- Roof of a small plug-in light sensor that pupils lift in and out of a robot by its top.
- Datum: module centre; x forward, y left.
- It lies on two upright walls, 3 thick and 23 long, centred on x = ±9.
- Two M3 screws at (0, ±6.3) go down to spacers whose tops are 4.5 mm below the lid, so nothing supports it at the screws. Each pulls with 10 N at most.
- The module's base is 24.4 square, its front right corner cut by 5.5 as a sign of which way it fits.
- Behind it a fixed deck edge stands at x = −12.5; the module passes this edge on its way up.
- The parts inside should be visible from above.
- Quantity: 500 a year.

The screws pull at mid-span, so bending sets the thickness. The walls' inner faces are 15 apart. Two screws give 20 N, and 20 × 15/4 = 75 N mm. Across the screw line 24.4 − 2 × 3.4 = 17.6 mm of width is left, which in 3 mm sheet makes 26 mm³. The stress is about 3 MPa, low enough for acrylic under steady load.

Clear acrylic keeps the sensor in view, and a laser cuts the outline and holes together.

The lid has the base's outline, 24.4 square with the 5.5 corner cut, so the way round can be read from above. It covers both walls, except the front one's end at the cut corner, and passes the deck edge with 0.3 mm. Corners are rounded to 2 mm, since this is where fingers grip.

The four 3.4 holes lie at 6.3 from the centre, on both axes. The two at (0, ±6.3) take the screws; the other two are spare.

The part in CadQuery (millimetres):

```python
"""Light module lid. Lies on the walls, clear of the spacers; two of its four holes are spare."""

import cadquery as cq

SHEET = 3
M3_CLEAR = 3.4
MODULE_W = 24.4
KEY_CUT = 5.5
LID_R = 2
LIGHT_POST_Y = 6.3


def keyed_square(height, width=MODULE_W, radius=LID_R):
    """A module's outline: a square whose front right corner is cut off, so that it fits one way only."""
    h = width / 2
    return (
        cq.Workplane("XY")
        .polyline([(-h, -h), (h - KEY_CUT, -h), (h, KEY_CUT - h), (h, h), (-h, h)])
        .close()
        .extrude(height)
        .edges("|Z")
        .fillet(radius)
    )


result = (
    keyed_square(SHEET)
    .faces(">Z")
    .workplane(origin=(0, 0, SHEET))
    .polarArray(LIGHT_POST_Y, 0, 360, 4)
    .hole(M3_CLEAR)
)
```
